- Takes the drive from a small toy motor to a belt.
- Shaft: plain steel, 2 mm in diameter, ending 1 mm in front of the belt's mid-plane.
- The motor pocket's front face lies 5.5 mm behind that plane and must not be touched.
- Belt: soft rubber, 1.5 mm square, stretched to about 0.7 N in each strand. It drives a pulley with a 36 mm groove root, 38 mm away, at 4.4 to 1.
- Runs both ways at up to 8,000 rpm; stall torque about 1.8 mN m.
- A child pushes it on the shaft and it must stay there.
- 50,000 a year.

The large pulley measures 37.5 mm on the belt's centre line. Divided by 4.4 that is 8.5 mm, so this groove has a 7 mm root. Flanges of 10 mm stand as high as the belt is thick.

The shaft has no flat or key, so the grip comes from the bore: a hexagon 1.9 mm across flats on a 2 mm shaft. Six narrow contacts give way more easily than a full round bore, so a child can push the pulley on and the hub doesn't split. Acetal is tough and springy enough for that.

The rim alone would give little length to grip. A 5 mm hub runs 3 mm back, which makes the bore 6 mm deep and still leaves 0.5 mm to the motor pocket. The bore is blind and ends where the shaft ends, so the pulley finds its own place in line with the belt. The closed face takes the gate in its middle, and two slides form the groove.

CAD program (CadQuery, mm):

```python
"""Motor pulley."""

import math

import cadquery as cq

DRAFT = 2
LEAD = 0.4  # lead-in chamfers
LOWER_BELT_Z = 16
RIM_W, GROOVE_ROOT_W, GROOVE_MOUTH_W = 4, 1.6, 2.2
MOTOR_PULLEY = (10, 7)
MOTOR_HUB_D = 5
MOTOR_HUB_L = 3
SHAFT_L = 9.4
MOTOR_FRONT = 7.6
SHAFT_SEAT_AF = 1.9  # the motor pulley's hexagonal bore


def groove(size, z=0, width=RIM_W, root=GROOVE_ROOT_W, mouth=GROOVE_MOUTH_W):
    """The rim of a grooved wheel from its rear face to its front face, as (radius, z)."""
    r, r_root = size[0] / 2, size[1] / 2
    half = [(r - 0.2, width / 2), (r, width / 2 - 0.2), (r, mouth / 2), (r_root, root / 2)]
    return [(a, z - b) for a, b in half] + [(a, z + b) for a, b in half[::-1]]


rear = -RIM_W / 2 - MOTOR_HUB_L
floor = MOTOR_FRONT + SHAFT_L - LOWER_BELT_Z
hub_end_r = MOTOR_HUB_D / 2 - MOTOR_HUB_L * math.tan(math.radians(DRAFT))

pulley = (
    cq.Workplane("XZ")
    .polyline([
        (0, rear),
        (hub_end_r, rear),
        (MOTOR_HUB_D / 2, -RIM_W / 2),
        *groove(MOTOR_PULLEY),
        (0, RIM_W / 2),
    ])
    .close()
    .revolve(360, (0, 0, 0), (0, 1, 0))
)

# hexagonal seat with a lead-in at the mouth, corners on the X axis
across_corners = 1 / math.cos(math.radians(30))
mouth = cq.Workplane("XY", origin=(0, 0, rear))
seat = mouth.polygon(6, SHAFT_SEAT_AF * across_corners).extrude(floor - rear)
lead_in = mouth.polygon(6, (SHAFT_SEAT_AF + LEAD) * across_corners).extrude(LEAD, taper=30)

result = pulley.cut(seat).cut(lead_in)
```
